Design the piece that holds the rear bearing of a servo motor and the read head of its encoder. z runs forward along the shaft, in mm.

It centres in an aluminium housing bore, 50.3 across, that opens rearward at z 7.8. M2.5 screws enter the housing there at (±24.2, ±13.4). The bearing, 19 x 6, lies at z 16 to 22 and must slide. Behind it sit a 0.2 shim and a wave washer that takes 0.8 and pushes with 25 N. The shaft is 6.8 across behind the bearing.

The read head hangs behind a face at z 12.2. It has pegs of 1.94 at (−13.5, ±6.2) and M2.5 screws at (−13.5, ±10.4) that reach 4.8 past that face. A circuit ring with a 28.4 bore starts at z 21.2; its soldered ends reach back to z 20, and its angled pins, from x −21.7 outward, to z 17.1. A cap centres on the carrier's rim, inside a radius of 23.2, and its own M2.5 screws enter the housing's rear face at (±13.4, ±24.2).

The bearing puts 16 N across. Make 10,000 a year.

A dish with a boss in the middle does the job: the rim centres it, the boss holds the bearing. It is die-cast in A380, which grows with heat as the aluminium housing does, so the fit stays.

The register is 50.26 across, 0.04 under the housing's bore. The bearing seat is 19.01, so the outer ring slides under the washer's push. Both are turned in one chucking, which keeps the bearing in line with the housing. The seat's floor lies at z 15, which leaves exactly the 1 mm for shim and washer. The boss is 23 across at its end and passes inside the circuit ring.

Four ears, 2.5 thick, take the screws. The floor is only 1.5 thick, so bosses rise to z 17 to give the read head's screws 4.8 of thread. Its pads are milled after turning, and the peg holes are reamed to 2. Pads and holes are repeated on the +x side, so the carrier works after a half turn too. A quarter turn off, its ears still find threads, those of the cap's screws, and then the read head sits on the wrong side and the cap won't go on. So see that the pads lie toward −x and +x before driving the screws.

The model, in FreeCAD:

```python
"""Bearing carrier."""

import math
import FreeCAD as App
import Part
from FreeCAD import Vector

FRAME = 57.2  # NEMA 23 flange
HALF = FRAME / 2
CAP_H = 7.8
STOCK = 0.4  # left on cast faces that are machined
DRAFT_OUT, DRAFT_IN = 1.5, 2.5  # degrees
SCREW_D = 2.5
SCREW_L = 8
CLEAR_D = 2.9
GRIP = 3.2  # the read head's flange, under its screws' heads
SCREW_FAR, SCREW_NEAR = 24.2, 13.4  # the eight holes in the housing's rear face
CARRIER_SCREWS = [(i * SCREW_FAR, j * SCREW_NEAR) for i in (-1, 1) for j in (-1, 1)]
BEARING_D = 19
BEARING_W = 6
REAR_BEARING_Z = 16
SHIM_T = 0.2
WAVE_H = 0.8
LEAD_IN = 0.4  # chamfers at fits
REGISTER_D = 50.3
CARRIER_D, CARRIER_RIM_R = REGISTER_D - 0.04, 23.4
CARRIER_FLOOR, CARRIER_TOP, CARRIER_HOLE_D = 12.5, 14, 12
EAR_T, EAR_R = 2.5, 2.4
REAR_SEAT_D = BEARING_D + 0.01  # the outer ring slides
REAR_SEAT_Z = REAR_BEARING_Z - WAVE_H - SHIM_T
REAR_BOSS_TOP = REAR_BEARING_Z + BEARING_W + 0.5
READER_Z, READER_X, READER_PAD_W = 12.2, 13.5, 5.4  # the read head sits on a milled pad, on the -x side
READER_SCREW_Y = 10.4
READER_PEG_Y = 6.2
PEG_HOLE = 2
READER_SCREWS, READER_PEGS = ([(i * READER_X, j * y) for i in (-1, 1) for j in (-1, 1)] for y in (READER_SCREW_Y, READER_PEG_Y))  # the carrier fits either way round


def lean(depth, degrees):
    return depth * math.tan(math.radians(degrees))


def rounded(corners, z=0):
    """A closed wire at z through corners (x, y) or (x, y, radius)."""
    points = [Vector(corner[0], corner[1], z) for corner in corners]
    starts, ends, arcs = [], [], []
    for i, corner in enumerate(corners):
        p = points[i]
        if len(corner) < 3:
            starts.append(p)
            ends.append(p)
            arcs.append(None)
            continue
        radius = corner[2]
        u = (points[i - 1] - p).normalize()
        v = (points[(i + 1) % len(points)] - p).normalize()
        half = u.getAngle(v) / 2
        start = p + u * (radius / math.tan(half))
        end = p + v * (radius / math.tan(half))
        middle = p + (u + v).normalize() * (radius / math.sin(half) - radius)
        starts.append(start)
        ends.append(end)
        arcs.append(Part.Arc(start, middle, end).toShape())
    edges = []
    for i, arc in enumerate(arcs):
        if arc:
            edges.append(arc)
        edges.append(Part.LineSegment(ends[i], starts[(i + 1) % len(starts)]).toShape())
    return Part.Wire(edges)


def both_sides_of_x(corners):
    return corners + [(x, -y, *radius) for x, y, *radius in reversed(corners)]


def turned(corners):
    """A body of revolution about z through corners (r, z) or (r, z, radius)."""
    profile = rounded(corners).rotated(Vector(0, 0, 0), Vector(1, 0, 0), 90)
    return Part.Face(profile).revolve(Vector(0, 0, 0), Vector(0, 0, 1), 360)


def cylinders(places, radius, height):
    return [Part.makeCylinder(radius, height, Vector(x, y, 0)) for x, y in places]


def carrier_bosses():
    """What stands on the carrier's floor for the read head's screws."""
    height = READER_Z + SCREW_L - GRIP - CARRIER_TOP + 0.5
    return [Part.makeCone(2.7, 2.5, height, Vector(x, y, CARRIER_TOP - 0.5)) for x, y in READER_SCREWS]


def carrier_room():
    """The carrier's inside, from the parting at its rim up to the bearing seat's floor."""
    rim, hole = CAP_H + STOCK, CARRIER_HOLE_D / 2
    return turned([(0, rim), (CARRIER_RIM_R, rim), (CARRIER_RIM_R - lean(CARRIER_FLOOR - rim, DRAFT_IN), CARRIER_FLOOR, 0.8),
                   (hole + 0.15, CARRIER_FLOOR), (hole, REAR_SEAT_Z + STOCK), (0, REAR_SEAT_Z + STOCK)])


def pad_outline(x, z, inset):
    """A slot along y, around two of the read head's screws."""
    r, y = READER_PAD_W / 2 - inset, READER_SCREW_Y
    a, b, c, d = Vector(x + r, -y, z), Vector(x + r, y, z), Vector(x - r, y, z), Vector(x - r, -y, z)
    return Part.Wire([
        Part.LineSegment(a, b).toShape(),
        Part.Arc(b, Vector(x, y + r, z), c).toShape(),
        Part.LineSegment(c, d).toShape(),
        Part.Arc(d, Vector(x, -y - r, z), a).toShape(),
    ])


def ear_outline(z, inset):
    """An ear on the x axis."""
    reach = math.hypot(SCREW_FAR, SCREW_NEAR)
    side = EAR_R + 0.1 - inset
    return rounded(both_sides_of_x([(reach + EAR_R + 0.1 - inset, side, EAR_R - inset),
                                    (CARRIER_RIM_R + 0.1 + inset, side, 0.5 - inset)]), z)


def carrier_casting():
    """A dish with a boss for the rear bearing and four ears."""
    rim, outer, seat, top, floor = CAP_H + STOCK, CARRIER_D / 2 + 0.3, BEARING_D / 2 - 0.3, REAR_BOSS_TOP + STOCK, REAR_SEAT_Z + STOCK
    boss = BEARING_D / 2 + 2
    dish = turned([(0, rim), (outer + lean(CARRIER_TOP - rim, DRAFT_OUT), rim), (outer, CARRIER_TOP), (boss + lean(top - CARRIER_TOP, DRAFT_OUT), CARRIER_TOP, 1),
                   (boss, top), (seat, top), (seat - lean(top - floor, DRAFT_IN), floor, 0.6), (0, floor)])
    dish = dish.cut(carrier_room())

    # the read head's pads
    depth = CARRIER_FLOOR - READER_Z + STOCK
    pads = [Part.makeLoft([pad_outline(x, CARRIER_FLOOR, 0),
                           pad_outline(x, CARRIER_FLOOR - depth, lean(depth, DRAFT_IN))], True, True)
            for x in (-READER_X, READER_X)]

    depth = EAR_T + STOCK
    ear = Part.makeLoft([ear_outline(rim, 0), ear_outline(rim - depth, lean(depth, DRAFT_IN))], True, True)
    ears = [ear.rotated(Vector(0, 0, 0), Vector(0, 0, 1), math.degrees(math.atan2(y, x))) for x, y in CARRIER_SCREWS]

    return dish.multiFuse(carrier_bosses() + pads + ears).removeSplitter()


register, seat, top = CARRIER_D / 2, REAR_SEAT_D / 2, REAR_BOSS_TOP
carrier = carrier_casting()
carrier = carrier.cut(turned([(FRAME, CAP_H), (FRAME, CARRIER_TOP), (register - LEAD_IN, CARRIER_TOP), (register, CARRIER_TOP - LEAD_IN), (register, CAP_H)]))
carrier = carrier.cut(turned([(0, REAR_SEAT_Z), (seat, REAR_SEAT_Z), (seat, top - LEAD_IN), (seat + LEAD_IN, top), (HALF, top), (HALF, top + 1), (0, top + 1)]))
for hole in cylinders(CARRIER_SCREWS, CLEAR_D / 2, CAP_H):
    carrier = carrier.cut(hole)
carrier = carrier.cut(Part.makeCylinder(CARRIER_RIM_R - 2, READER_Z))
for hole in cylinders(READER_SCREWS, SCREW_D / 2, top) + cylinders(READER_PEGS, PEG_HOLE / 2, top):
    carrier = carrier.cut(hole)

result = carrier.removeSplitter()
Part.show(result)
```
